- Closes the front of a small petrol tank and carries its fittings.
- Datum: centre of the tank's section; first number to the left, second up, in mm.
- Tank: stainless 304 tube, 120 wide and 100 high outside, 1.5 wall, outer corner radius 5.
- Two threaded bosses, 18 across with a 10 bore: air inlet at (38, 39), relief valve at (4, 39).
- Filler block, 36 wide and 42 high, centred at (-40, 8), with a 16 port in its middle.
- Petrol stands up to 29 above the datum when full.
- Pressure inside: 0.3 bar. It must not leak.
- Vibration from an engine close by.
- Quantity: 60 a year.

Petrol under pressure calls for a plate that welds tight to the 304 tube, so it is 304 too, laser cut. Its outline repeats the tube's 120 × 100 mm with 5 mm corners, which leaves one continuous outside edge to weld.

As a plate clamped at its edges, 3 mm thick, it sees 0.38 × 0.03 × 97² / 3² = 12 MPa. Half the thickness would also hold the pressure. The 3 mm is there for the fittings, which are welded on and shaken by the engine.

The holes match the fittings' bores: 10 mm for air and relief, 16 mm for the filler. The lower edges of the two 10 mm holes lie 5 mm above the full level, so on level ground they open into air. Paint follows after welding.

The part in build123d (millimetres):

```python
"""Front tank end. The origin is the centre of the tank's section, on the tube's end; x runs to the left, y up, z forward out of the tank.
The second numbers of the ports below are heights from the floor, as is FUEL_Z, the height of that centre."""

from build123d import *

Z = Vector(0, 0, 1)
RING_T = 3
FUEL_BOX = (120, 100)
FUEL_Z = 506
FILLER_AT = (-40, 514)
FUEL_AIR = (38, 545)
FUEL_RELIEF = (4, 545)


def corners(w, h, centre=(0, 0)):
    return [(centre[0] + a * w / 2, centre[1] + b * h / 2) for a in (-1, 1) for b in (-1, 1)]


def outline(points, r=0, plane=Plane.XY):
    """A polygon with rounded corners."""
    if sum(a[0] * b[1] - a[1] * b[0] for a, b in zip(points, [*points[1:], points[0]])) < 0:
        points = points[::-1]
    with BuildSketch(plane) as sketch:
        Polygon(*points, align=None)
        if r:
            fillet(sketch.vertices(), r)
    return sketch.sketch


def discs(points, d, plane=Plane.XY):
    with BuildSketch(plane) as sketch:
        with Locations(*points):
            Circle(d / 2)
    return sketch.sketch


def oblong(w, h, r=0, centre=(0, 0), plane=Plane.XY):
    a, b, c, d = corners(w, h, centre)
    return outline([a, c, d, b], r, plane)


def holes(points, d, depth, plane=Plane.XY):
    """Drills the piece that is being built, from the plane along its normal."""
    extrude(discs(points, d, plane), depth, dir=plane.z_dir, mode=Mode.SUBTRACT)


def block(w, h, z0, z1, r=0, centre=(0, 0), mode=Mode.ADD):
    extrude(oblong(w, h, r, centre, Plane.XY.offset(z0)), z1 - z0, dir=Z, mode=mode)


def tank_end(*ports):
    with BuildPart() as end:
        block(*FUEL_BOX, 0, RING_T, 5)
        for (y, z), d in ports:
            holes([(y, z - FUEL_Z)], d, RING_T)
    return end.part


result = tank_end((FILLER_AT, 16), (FUEL_AIR, 10), (FUEL_RELIEF, 10))
```
